Cables up to 20 mm thick climb out of a covered tray on a machine's front beam and turn level over the beam's top. We need the cover that closes the outer side of that bend. It joins two upright cheeks of 1.5 mm steel sheet, 76 mm apart over their outer faces. Take as datum the centre of the cheeks' curve, level with the tray's lid. From the lid, 155 mm in front of the datum, their outer edge rises as a quarter circle of 155 mm radius, then runs level for 180 mm. The cover carries no machine load, only knocks from tools and elbows. It lives in a dry hall with welding sparks and dust. We make four a year.

The cover has to follow a curve and a straight without a gap for sparks, so it is one strip with no seam across it. At four a year a press tool makes no sense: the strip is laser-cut from 1.5 mm DC01 and rolled.

- **Thickness.** It matches the cheeks, so both edges take the same welding heat.
- **Radius.** The inside is 155 mm, so the strip lies on the cheeks' edges. The outer skin stretches only 0.75 / 155.75 = 0.5 %, which cold rolling does easily.
- **Width.** At 76 mm it ends flush with the cheeks' outer faces, and the weld runs along a seam that is reached from outside.
- **Length.** The flat strip is 155.75 × π/2 + 180 = 425 mm long.

A zinc finish keeps rust off.

The part in FreeCAD (millimetres):

```python
"""Riser hood."""

import math

import FreeCAD as App
import Part
from FreeCAD import Vector

RISER_W = 76
RISER_RUN = 180
RISER_R = {"Riser": (155, 70), "End riser": (115, 50)}
r = RISER_R["Riser"][0]

y = -RISER_W / 2


def bend(radius):
    """Quarter arc from the low end up to the start of the straight run."""
    m = radius * math.sqrt(0.5)
    return Part.Arc(Vector(-radius, y, 0), Vector(-m, y, m), Vector(0, y, radius)).toShape()


run = Part.makePolygon([
    Vector(0, y, r),
    Vector(RISER_RUN, y, r),
    Vector(RISER_RUN, y, r + 1.5),
    Vector(0, y, r + 1.5),
])
end = Part.makeLine(Vector(-r - 1.5, y, 0), Vector(-r, y, 0))

profile = Part.Wire([bend(r)] + run.Edges + [bend(r + 1.5), end])
piece = Part.Face(profile).extrude(Vector(0, RISER_W, 0))

result = piece
Part.show(result)
```
